Two 1.5 mm steel panels of a machine housing meet at its lower front edge, a floor pan and a 3.3 kg front cover, and both must unscrew from outside for service. Measured from the pan's left edge, the pan has M6 clearance holes at 74, 164 and 282 mm, 8 mm behind the cover's inner face; the cover has its own at 25 and 265.5 mm, 18 mm above the pan. The panels are 290.5 mm wide, the cover's upright strip rises 32 mm above the pan, and a casting stands 24.5 mm behind it. The joint carries the cover's weight and a hand's push, with some coolant about. Make 1,500 a year.

Sheet of 1.5 mm holds only one and a half turns of an M6 thread, so the corner needs a solid piece that both panels can screw into. A flat bar does this with no forming at all: it is sawn to 288 mm, then drilled and tapped in a jig.

The section is 16 x 30 mm. The depth puts the pan's holes in the middle of the bar and leaves 8.5 mm to the casting. The height nearly fills the cover's strip and carries its screws 18 mm up, clear of the ends of the pan's threads.

The three threads from below are 14 mm deep; the two for the cover pass right through. The two sets are at least 16 mm apart along the bar, so no hole meets another.

6061-T6 aluminium saws and taps quickly, does not rust in coolant and needs no coating. The loads are far too small to ask for steel.

The part in OpenSCAD (millimetres):

```openscad
// Front rail, drawn where it sits in the machine.
//
// The pan's left edge is at x = -216 and its top at z = 47; the cover's inner
// face is at y = -84.5, and y runs to the back.

$fn = 96;
eps = 0.01;

M6 = [6, 1];
CASE_Z = [47, 434];
TAP_DEPTH = 14;
SKIN_T = 1.5;
SKIN_FRONT = -86;
STRIP_SCREWS = [[49.5, 65], [-191, 65]];
RAIL = [16, 30];
RAIL_X = [-214, 74];
RAIL_SCREWS = [-142, -52, 66];
RAIL_Y = SKIN_FRONT + SKIN_T + RAIL[0] / 2;

function tap_drill(thread) = thread[0] - thread[1];

module drill(d, depth) {
    translate([0, 0, -eps])
        cylinder(d = d, h = depth + eps);
}

// Blind tapped holes, drilled 2.5 pitches deeper than the thread.
module tap(thread, depth) {
    drill(thread[0], depth);
    drill(tap_drill(thread), depth + 2.5 * thread[1]);
}

module rail() {
    difference() {
        translate([RAIL_X[0], RAIL_Y - RAIL[0] / 2, CASE_Z[0]])
            cube([RAIL_X[1] - RAIL_X[0], RAIL[0], RAIL[1]]);

        for (p = STRIP_SCREWS)
            translate([p[0], RAIL_Y - RAIL[0] / 2, p[1]])
                rotate([-90, 0, 0])
                    drill(M6[0], RAIL[0] + eps);

        for (x = RAIL_SCREWS)
            translate([x, RAIL_Y, CASE_Z[0]])
                tap(M6, TAP_DEPTH);
    }
}

rail();
```
